- Keeps water out between a servo motor's rear bracket and its encoder cover, to IP55.
- Both faces are flat, 60 square, with 10 × 10 reliefs at the corners. Positions are from the motor's axis.
- The cover is plastic. Sleeves under its four screws hold it 0.7 off the bracket, whatever the torque.
- Inside: a round step of the bracket, 41.8 across.
- The cover's face is open in the middle: 47.8 across, drawn in to 42.2 at the sleeves, and out to y = 24.4 over a width of 19.8.
- Cover sleeves: 4.0 across, at radius 25.6, at 45° and every 90°.
- Tie-screw heads, 5.5 across, pass through the joint at (16, 26), (−26, 16), (−16, −26) and (26, −16); water may reach them.
- A slot 3.6 × 3 in the bracket's face at (−16, 26) has to be covered.
- It must yield without bending the cover's flange.
- 20,000 a year.

A plastic flange held at four points can't press a solid rubber sheet evenly. Closed-cell foam yields at a low force and still lets no water through. A sheet 1.0 thick is squeezed 30% in the 0.7 gap, which also takes up a slightly uneven face.

The piece is flat, so a steel-rule die cuts it from sheet. Its outside follows the bracket. The middle hole is 42.0, close enough to the step to centre the gasket while the cover is fitted. Holes of 4.2 clear the sleeves and leave about 2.5 mm of foam on either side.

The tie screws get notches open to the outside instead of holes. Their heads then lie outside the seal, with 6.5 mm of foam between notch and middle hole, and no narrow rim is left that could tear. The cover's opening is wider than that hole, so only about 3.5 mm of the 6.5 is squeezed and seals. That is still more than the 2.4 mm on the inner side of the sleeves. The slot at (−16, 26) stays covered.

The model, in CadQuery:

```python
"""Cover gasket."""

import math
import cadquery as cq


def polar(radius, angle):
    return (radius * math.cos(math.radians(angle)), radius * math.sin(math.radians(angle)))


def spots(radius, count, first):
    return [polar(radius, first + 360 * k / count) for k in range(count)]


SIDE = 60
RELIEF, RELIEF_R, EDGE_R = 10, 5, 1.5  # corner reliefs give a key its way to the mounting screws
TIES = [(16, 26), (-26, 16), (-16, -26), (26, -16)]  # M3 tie screws
TIE_SEAT_D = 6
PILOT_D = 41.8
COVER_GASKET_T = 1
LIMITER_D = 4
COVER_SCREW_R = 25.6
COVER_SCREWS = spots(COVER_SCREW_R, 4, 45)


reliefs = (
    cq.Workplane("XY")
    .rarray(SIDE, SIDE, 2, 2)
    .rect(2 * RELIEF, 2 * RELIEF)
    .extrude(COVER_GASKET_T)
    .edges("|Z")
    .fillet(RELIEF_R)
)

gasket = (
    cq.Workplane("XY")
    .rect(SIDE, SIDE)
    .extrude(COVER_GASKET_T)
    .cut(reliefs)
    .edges("|Z")
    .edges("<X or >X or <Y or >Y")
    .fillet(EDGE_R)
)

openings = (
    cq.Workplane("XY")
    .circle(PILOT_D / 2 + 0.1)
    .pushPoints(COVER_SCREWS)
    .circle(LIMITER_D / 2 + 0.1)
    .extrude(COVER_GASKET_T)
)
gasket = gasket.cut(openings)

tie_seat = (
    cq.Workplane("XY")
    .rect(TIE_SEAT_D + 6, TIE_SEAT_D + 6)
    .extrude(COVER_GASKET_T)
    .edges("|Z")
    .fillet(TIE_SEAT_D / 2 - 0.1)
    .translate((3, 3, 0))
)
for k, (x, y) in enumerate(TIES):
    gasket = gasket.cut(tie_seat.rotate((0, 0, 0), (0, 0, 1), 90 * k).translate((x, y, 0)))

result = gasket
```
